- Lowest member of a camera quadcopter; carries everything from nose to tail. Lands on grass and gravel.
- Datum: x from the centre line, y aft, in mm.
- Four arms lie on it. M3 screws enter from below at (±39, -60.5), (±15.25, -53.5), (±39, 40.5) and (±15.25, 8.75).
- Front board screws at (±15.25, -21.75) have 5.7 heads above this plate and are turned from below. Rear M2 board screws pass at (±10, 3.5).
- M3 pillars stand at (±16, -104.5), (±16, -69.5), (±15.5, 38.5) and (±15.5, 108.5).
- Video transmitter centred at (0, 72): squares of 30.5 (M3), 25.5 and 20 (M2).
- Two upright camera sheets, 2 thick, centred at x = ±12, have tabs from y = -99 to -88.
- Each motor lifts 40 N, at (±152, -94) and (±150, 185). A plate above the arms shares this.
- 300 a year.

The plate has to join four arms and a long row of fixings in one flat piece, so I rout it from 3 mm glass-epoxy.

On the centre line, two motors a side give 2 x 40 x 151 = 12,080 N mm. The bridges left between the windows total 72 mm, or 108 mm³. Alone and evenly loaded they would see about 112 MPa, against some 300 MPa for the laminate, and the upper plate takes part of that.

Four lobes follow the arms and reach 6.3 mm past the outer screws. Between them the waist is 42.6 mm wide, but the windows and access holes leave as little as 12 mm of it, so lengthwise bending needs the upper plate too. Windows along the centre line save weight, with 2 mm corner radii for the cutter.

M3 holes are 3.2 and M2 holes 2.2. The two front board screws get 6.2 mm access holes, so their heads pass through. The camera sheets drop into 2.2 mm slots.

The part in FreeCAD (millimetres):

```python
"""Base plate."""

from math import cos, radians, sin, tan

import FreeCAD as App
import Part
from FreeCAD import Vector

BASE_T = 3
CHEEK_T = 2
M2_HOLE = 2.2
M3_HOLE = 3.2
HEAD_HOLE = 6.2
POSTS = [(16, -104.5), (16, -69.5), (15.5, 38.5), (15.5, 108.5)]
STACK_M3, STACK_MID, STACK_SMALL = 30.5, 25.5, 20  # the standard square board patterns
STACK_Y, VIDEO_Y = -6.5, 72  # middles of the two board bays
ARM_W = 12
ROOT_X = 39  # outer root screws
FRONT = dict(root_y=-60.5, root_sweep=-16.5)
REAR = dict(root_y=40.5, root_sweep=46)
LOBE_REACH, LOBE_R, WAIST_X = 6.3, 3.5, 21.3
NOSE_Y, TAIL_Y = -108.2, 112.3
BASE_NOSE = [(19.7, NOSE_Y, 4), (19.7, -98.5, 3), (14.8, -94, 4), (14.8, -81, 8), (19.5, -71, 6)]
BASE_TAIL = [(19.5, 43, 4), (18.3, 48, 4), (18.3, 59.5, 3), (15.5, 63.5, 4), (15.5, 81.5, 4), (18.3, 85.5, 3), (18.3, 103, 3),
             (19, 106, 3), (19, TAIL_Y, 3.5)]
BASE_WINDOWS = [[(0, -103), (6, -97), (6, -88), (0, -82)], [(0, -78), (7, -71), (7, -63)],
                [(9, -47), (12, -44), (12, -27)], [(9.5, -22), (9.5, -17), (12, -14), (12, -4), (6, -1)],
                [(0, 12), (10, 22), (10, 30)], [(0, 35), (7, 42), (7, 51), (0, 58)],
                [(0, VIDEO_Y - 9), (7, VIDEO_Y), (0, VIDEO_Y + 9)], [(0, 86), (7, 93), (7, 101), (0, 108)]]
WINDOW_R = 2
CAGE_W = 22
BASE_TABS = [(-99, -88)]
TAB_PLAY = 0.2


def outline(corners):
    """A face from its corners, each given as x, y and radius."""
    points = [Vector(x, y, 0) for x, y, radius in corners]
    arcs = []
    for i, (x, y, radius) in enumerate(corners):
        point = points[i]
        back = (points[i - 1] - point).normalize()
        ahead = (points[(i + 1) % len(points)] - point).normalize()
        half_angle = back.getAngle(ahead) / 2
        setback = radius / tan(half_angle)
        middle = (back + ahead).normalize() * (radius / sin(half_angle) - radius)
        arcs.append((point + back * setback, point + middle, point + ahead * setback))
    edges = []
    for i, arc in enumerate(arcs):
        edges.append(Part.LineSegment(arcs[i - 1][2], arc[0]).toShape())
        edges.append(Part.Arc(*arc).toShape())
    return Part.Face(Part.Wire(edges))


def across_y(half):
    """A whole outline from its half at x >= 0."""
    return half + [(-x, *rest) for x, *rest in reversed(half) if x]


def pairs(points):
    return [(side * x, y) for x, y in points for side in (1, -1)]


def square(side, y):
    return pairs([(side / 2, y - side / 2), (side / 2, y + side / 2)])


def on_root(arm, along, across=0):
    """A point of the left arm's root, measured from its outer screw."""
    a = radians(arm["root_sweep"])
    return ROOT_X + along * cos(a) - across * sin(a), arm["root_y"] + along * sin(a) + across * cos(a)


def root_at(arm, x, across=0):
    """Where a line along the left arm's root passes x."""
    a = radians(arm["root_sweep"])
    return on_root(arm, (x - ROOT_X + across * sin(a)) / cos(a), across)


def lobe(arm, front_x, front_r, rear_x, rear_r):
    """The corners of a plate's lobe, from the front round to the rear."""
    w = ARM_W / 2
    return [(*root_at(arm, front_x, -w), front_r), (*on_root(arm, LOBE_REACH, -w), LOBE_R),
            (*on_root(arm, LOBE_REACH, w), LOBE_R), (*root_at(arm, rear_x, w), rear_r)]


STACK_FRONT, STACK_REAR = square(STACK_M3, STACK_Y)[:2], square(STACK_M3, STACK_Y)[2:]
FRONT_INNER = root_at(FRONT, STACK_M3 / 2)
ARM_SCREWS = pairs([on_root(FRONT, 0), on_root(REAR, 0), FRONT_INNER])
STACK_M2_REAR = square(STACK_SMALL, STACK_Y)[2:]  # their screws pass the base plate and the rear roots' slots


def windows(halves):
    """Windows on the centre line, each from its half at x >= 0."""
    return [outline([(x, y, WINDOW_R) for x, y in across_y(half)]).extrude(Vector(0, 0, BASE_T)) for half in halves]


def tab_slots(tabs):
    slots = []
    r = (CHEEK_T + TAB_PLAY) / 2
    for start, end in tabs:
        reach = (end - start - 3 * TAB_PLAY) / 2
        for x, y in pairs([((CAGE_W + CHEEK_T) / 2, (start + end) / 2)]):
            low, high = y - reach, y + reach
            wire = Part.Wire([
                Part.LineSegment(Vector(x + r, low, 0), Vector(x + r, high, 0)).toShape(),
                Part.Arc(Vector(x + r, high, 0), Vector(x, high + r, 0), Vector(x - r, high, 0)).toShape(),
                Part.LineSegment(Vector(x - r, high, 0), Vector(x - r, low, 0)).toShape(),
                Part.Arc(Vector(x - r, low, 0), Vector(x, low - r, 0), Vector(x + r, low, 0)).toShape(),
            ])
            slots.append(Part.Face(wire).extrude(Vector(0, 0, BASE_T)))
    return slots


def holes(points, diameter):
    return [Part.makeCylinder(diameter / 2, BASE_T, Vector(x, y, 0)) for x, y in points]


half = BASE_NOSE + lobe(FRONT, BASE_NOSE[-1][0], 5, WAIST_X, 6) + lobe(REAR, WAIST_X, 12, BASE_TAIL[0][0], 3) + BASE_TAIL
plate = outline(across_y(half)).extrude(Vector(0, 0, BASE_T))

cutouts = windows(BASE_WINDOWS) + tab_slots(BASE_TABS)
cutouts += holes(pairs(POSTS) + ARM_SCREWS + STACK_REAR + square(STACK_M3, VIDEO_Y), M3_HOLE)
cutouts += holes(STACK_M2_REAR + square(STACK_MID, VIDEO_Y) + square(STACK_SMALL, VIDEO_Y), M2_HOLE)
cutouts += holes(STACK_FRONT, HEAD_HOLE)  # the heads of the front stack screws pass through

result = plate.cut(cutouts)
Part.show(result)
```
